The drive wheel of a small transport vehicle hangs on an arm that rocks 4.5 degrees each way about a fixed pin. The part wanted is the arm's bearing housing.

- It is welded through a 9.5 mm steel plate, which sits at the middle of its length.
- The pin is 20 mm in diameter. Two dry-running flanged bushes, 20 x 23 x 16.5 mm, enter from the ends; each flange is 30 mm across and 1.5 mm thick.
- The fork round it is 63.4 mm wide inside. A 2 mm shim goes on each side, and 0.4 mm of total float must remain.
- Load in hard braking: 1.5 kN across the pin and a 35 N m tilting moment.
- Dry, dusty hall; 400 pieces a year.

The fork settles the length: 63.4 less two flanges, two shims and the float is 56 mm. Using all of it puts the bushes as far apart as they can be, about 41 mm between centres. The tilting moment then adds 35 / 0.041 = 850 N to half the direct load, about 1,600 N on the worse bush. Over 20 x 15 mm that is 5.3 MPa, which is light for a composite bush.

Drawn S235 bar of 40 mm welds readily and needs only facing and drilling on the lathe. It leaves an 8.5 mm wall round the bushes.

Welding would pull a finished bore out of round. The 23 mm bore is therefore opened and reamed right through afterwards, which also keeps both bushes in line. A 1.5 mm chamfer at each end clears the bend under the bush's flange.

The model, in CadQuery:

```python
"""Pivot boss."""

import cadquery as cq

PIVOT_BUSH_OUTSIDE = 23
PIVOT_BUSH_WALL = 1.5
PIVOT_BOSS_D = 40
PIVOT_BOSS_L = 56

boss = (
    cq.Workplane("XY")
    .circle(PIVOT_BOSS_D / 2)
    .circle(PIVOT_BUSH_OUTSIDE / 2)
    .extrude(PIVOT_BOSS_L)
)

# Through bore with a lead-in at both ends
boss = (
    boss.edges("%CIRCLE")
    .edges(cq.selectors.RadiusNthSelector(0))
    .chamfer(PIVOT_BUSH_WALL)
)

result = boss
```
